Three identical rods tie the two side arms of a hanging frame together; two of them also hang the frame on its lift. That makes 120 a year.

With the frame's centre as datum, the arms' inner faces are at ±288 mm. The arms are 5 mm sheet with an 11 mm hole on each rod's axis. The lift's two hangers are 6 mm plates, their outer faces at ±190. Each has a slot 20.4 mm wide for the upper rod and a straight edge that the lower one leans on. Beside each hanger a collar with a 20 H7 bore slides onto the rod from its end.

Worst case is a fitter leaning on the frame's front corner. Together with the frame's weight this puts 1.6 kN across one rod end, at the arm. Nothing may stay bent. The air carries acid mist.

The rod is a beam that sticks out from the hanger to the arm. From the hanger's face to the arm's middle is 100 mm, so 1.6 kN gives 160 N m. A 20 mm bar has a section modulus of 785 mm³, which makes 204 MPa.

Acid mist asks for 316, but annealed 316 yields near 200 MPa, which is too little. I specify cold-drawn and ground bar with at least 350 MPa, which leaves a factor of 1.7 without a thicker rod, and the slots and collars fix the diameter anyway.

The ground surface, 19.97 mm, slides into the H7 collars as bought. Only the ends are worked: faced to 576 mm, chamfered 0.5 mm and tapped M10, 20 deep. The end faces set the distance between the arms, and the threads lie where the bending is small.

The model, in build123d:

```python
"""Cross rod."""

from build123d import *

PITCH = {3: 0.5, 4: 0.7, 5: 0.8, 6: 1, 8: 1.25, 10: 1.5, 12: 1, 20: 1.5}  # M12 and M20 are fine threads
LEAD_IN = 0.5
ROD_D = 20
ARM_X = 288
CENTRE = [(0, 0)]
CUT = Mode.SUBTRACT
WAYS = {"+X": (1, 0, 0), "-X": (-1, 0, 0), "+Y": (0, 1, 0), "-Y": (0, -1, 0), "+Z": (0, 0, 1), "-Z": (0, 0, -1)}
HANGING = (Align.CENTER, Align.CENTER, Align.MAX)


def on(face, level, spots):
    """Places on the face that looks that way at that level, z outward. A spot is the other two coordinates, in the order x, y, z."""
    k = "XYZ".index(face[1])
    across = (0, 1, 0) if k == 0 else (1, 0, 0)
    return [Plane((*spot[:k], level, *spot[k:]), across, WAYS[face]).location for spot in spots]


def outline(*points, mode=Mode.ADD):
    """Sketches a polygon; a third number rounds that corner."""
    if sum(a[0] * b[1] - a[1] * b[0] for a, b in zip(points, points[1:] + points[:1])) < 0:
        points = points[::-1]
    face = Face(Wire.make_polygon([p[:2] for p in points]))
    for x, y, radius in (p for p in points if len(p) == 3):
        face = face.fillet_2d(radius, [face.vertices().sort_by_distance((x, y, 0))[0]])
    add(face, mode=mode)


def boss(face, level, spots, d, length, mode=Mode.ADD):
    """Cylinders that end at that level."""
    with Locations(*on(face, level, spots)):
        Cylinder(d / 2, length, align=HANGING, mode=mode)


def turned(*profile, mode=Mode.ADD):
    """Revolves (diameter, z) points about z."""
    with BuildSketch(Plane.XZ) as half:
        outline(*((p[0] / 2, *p[1:]) for p in profile))
    revolve(half.sketch, Axis.Z, mode=mode)


def shaft(start, *steps, edge=LEAD_IN):
    """A stepped shaft along z with chamfered ends; a step is its diameter and where it ends."""
    profile, z = [], start
    for d, end in steps:
        profile += [(d, z), (d, end)]
        z = end
    first, last = steps[0][0], steps[-1][0]
    turned((0, start), (first - 2 * edge, start), (first, start + edge), *profile[1:-1], (last, z - edge), (last - 2 * edge, z), (0, z))


def hole(face, level, spots, d, depth, kind="drilled", through=True, mouth=0):
    """Holes into a face: drilled, flat (counterbore), seat (H7), tapped, or fine (tapped for a sensor). mouth: the diameter of a 90 degree countersink."""
    boss(face, level, spots, d, depth, CUT)
    if kind == "tapped" and not through:
        boss(face, level, spots, d - PITCH[d], depth + 3 * PITCH[d], CUT)
    if mouth:
        with Locations(*on(face, level, spots)):
            Cone(d / 2, mouth / 2, (mouth - d) / 2, align=HANGING, mode=CUT)


def tapped(face, level, spots, size, depth, through=False):
    hole(face, level, spots, size, depth, "tapped", through)


length = 2 * ARM_X
d = ROD_D - 0.03
thread = 10
depth = 20

with BuildPart() as rod:
    shaft(-length / 2, (d, length / 2))
    if thread:
        tapped("+Z", length / 2, CENTRE, thread, depth)
        tapped("-Z", -length / 2, CENTRE, thread, depth)

result = rod.part
```
